A round cover closes a 268 mm opening in a boat's 3 mm ASA deck. Under the deck we need a part that holds the cover's studs and keeps the edge of the opening from sagging. 40 a year.

Datum: the opening's centre. The four M5 studs stand at x ±104, y ±104. Round each is a steel sleeve, 8 mm outside and 5.3 mm inside, that passes through the deck and lands on this part; the nut loads it with 2 kN. The cover's sponge gasket is 302 mm outside and 11 mm wide, and presses the deck down with 20 kPa. It seals only if the deck stays flat between studs to a few tenths of a millimetre. A shelf 262 mm across is lifted through the opening. The deck's underside is flat out to a radius of 160 mm.

The gasket pushes on the deck all the way round, but the studs are 208 mm apart, so stiffness between them decides the thickness. The load is 0.020 x 11 = 0.22 N/mm. An aluminium ring 18 mm wide and 6 mm thick, taken as a straight beam fixed at the studs, bends about 0.05 mm; twist adds some. At 2 mm thick it would bend 27 times as much, 1.3 mm, far beyond the few tenths allowed.

The ring is laser cut from 5052-H32, 310 mm outside and 274 mm inside. It lies under the gasket's whole band, stays within the deck's flat and is 3 mm back from the opening's edge, clear of the shelf.

Four holes, reamed to 5 mm, take clinch studs, so nobody has to hold a bolt head from below. The sleeve's end has 28 mm², so 2 kN gives 71 MPa on the aluminium, which it bears without denting. The ring is bonded to the deck.

The model, in build123d:

```python
"""Plate stud ring."""

from build123d import *

PLATE_STUDS = [(x, y) for x in (-104, 104) for y in (-104, 104)]
PLATE_RING = (310, 274)
PLATE_RING_T = 6


def pierced(outline, thickness, *holes):
    """A flat piece with holes as (diameter, places)."""
    with BuildPart() as piece:
        with BuildSketch():
            add(outline)
            for d, places in holes:
                with Locations(*places):
                    Circle(d / 2, mode=Mode.SUBTRACT)
        extrude(amount=thickness)
    return piece.part


result = pierced(Circle(PLATE_RING[0] / 2), PLATE_RING_T, (PLATE_RING[1], [(0, 0)]), (5, PLATE_STUDS))
```
